Drones that land on tarmac and grass need a soft foot at each end of their 20 mm carbon skids. The skid's axis must stand 20 mm above the ground, and metal fittings of 13.5 mm radius, the nearest 392 mm in from the skid's end, should be kept off it. Each foot carries up to 191 N at rest. It should also guard the tube's open end, stay on without tools or glue, and be cheap enough to throw away; 400 a year.

As a throw-away item this should need no tool of its own, so it is a plain length cut from extruded foam tube.

The outside diameter is 40 mm, which puts the skid's axis at the required 20 mm and the metal fittings 6.5 mm clear before the foam and skid give. The bore is 19.5 mm. It stretches over the 20 mm skid and grips by itself.

A length of 200 mm would be enough to spread the weight: 191 N over 200 x 20 mm of the skid's shadow is about 0.05 MPa. But it would leave some 200 mm of skid bare before the nearest fitting, which is too much. The sleeve can be pushed on until it stands a little past the skid's end, so the foam meets a wall or kerb before the carbon edge does.

At 200 mm the sleeve would be too short to keep the fittings off the ground at full load. The skid (1.5 mm wall, 90 GPa) would bend about 5 mm over the 297 mm from the fitting to the middle of the sleeve's grip, and 0.05 MPa presses soft cellular rubber in by about a quarter of its 10 mm wall: some 7.5 mm in all, 1 mm more than the 6.5 mm there is. So the sleeve is 390 mm long. Standing 10 mm past the skid's end, it stops 12 mm short of the fitting; even if its inner half carried the whole 191 N, foam and skid would give about 3 mm, which leaves the fittings some 3.5 mm off a level floor.

The part in FreeCAD (millimetres):

```python
"""Foam sleeve."""

import FreeCAD as App
import Part
from FreeCAD import Vector

FOAM_D = 40
FOAM_L = 390  # reaches close to the metal fittings, to keep them off the ground
FOAM_BORE = 19.5  # stretched over the skid

origin = Vector(0, 0, 0)
axis = Vector(1, 0, 0)

tube = Part.makeCylinder(FOAM_D / 2, FOAM_L, origin, axis)
bore = Part.makeCylinder(FOAM_BORE / 2, FOAM_L, origin, axis)

result = tube.cut(bore)
Part.show(result)
```
